Needed: a mount that holds a video antenna's socket behind the tail of a quadcopter's deck. Datum: midway between the deck's two tail screws, on the deck's upper face; y points backward.

- Tail screws: M3 at (±8, 0). They may pass through the mount. The deck itself ends at y = 4, but a notch in its middle reaches forward to y = 1. The notch is 8 mm wide at y = 2.5, and leaves room under the mount for the front flange screw's head, 3.8 mm across.
- Socket: axis at (0, 10.5), square to the deck. Its body, 4 mm across, passes downward. Its flange is 16 mm long in y and 5.7 mm wide, and lies on top with M2 screws at (0, 4.4) and (0, 16.6).
- Antenna and socket weigh 12 g. At 8 g that is about 1 N, and crashes knock the antenna sideways.
- It works at 5.8 GHz, and a 2.4 GHz receiver is on board, so the mount should not screen radio.
- Outdoor use. 3,000 a year.

The load is about 1 N, so radio decides the material: 2 mm phenolic laminate, routed from sheet, passes both bands and is stiff enough.

The shape is a rounded triangle. Its broad front sits on the deck under the two M3 screws, with 2.7 mm of laminate left between each hole and the nearest edge. It narrows backward to a tip at y = 22, and the flange, which ends at 18.5, is supported along its whole length.

The holes are plain: 3.2 mm for the tail screws, 2.2 mm for the flange screws and 4.5 mm for the socket's body. As a separate piece it can be replaced after a hard knock on the antenna, while the deck stays on the craft.

The part in CadQuery (millimetres):

```python
"""Antenna plate. The brief's datum lies at (0, 71.5, 0) here; the axes point the same way."""

import cadquery as cq

PLATE_T = 2
M3_HOLE, M2_HOLE = 3.2, 2.2
TAIL_POST = (8, 71.5)
SMA_Y, SMA_PITCH, SMA_HOLE = 82, 12.2, 4.5
ANTENNA_PLATE_HALF = [(0, 70.5, 4), (7.5, 65.5, 3.5), (13.5, 70.5, 4), (0, 98, 3.5)]


def whole(half):
    """Both sides of a half outline on +x."""
    return half + [(-x, y, r) for x, y, r in half[::-1] if x]


TAIL_POSTS = [(s * TAIL_POST[0], TAIL_POST[1]) for s in (1, -1)]
FLANGE_SCREWS = [(0, SMA_Y + s * SMA_PITCH / 2) for s in (-1, 1)]

corners = whole(ANTENNA_PLATE_HALF)
plate = cq.Workplane("XY").polyline([(x, y) for x, y, r in corners]).close().extrude(PLATE_T)
for x, y, r in corners:
    plate = plate.edges(cq.selectors.NearestToPointSelector((x, y, PLATE_T / 2))).fillet(r)

plate = (
    plate.faces(">Z")
    .workplane(origin=(0, 0, PLATE_T))
    .pushPoints(TAIL_POSTS)
    .hole(M3_HOLE)
    .pushPoints(FLANGE_SCREWS)
    .hole(M2_HOLE)
    .pushPoints([(0, SMA_Y)])
    .hole(SMA_HOLE)
)

result = plate
```
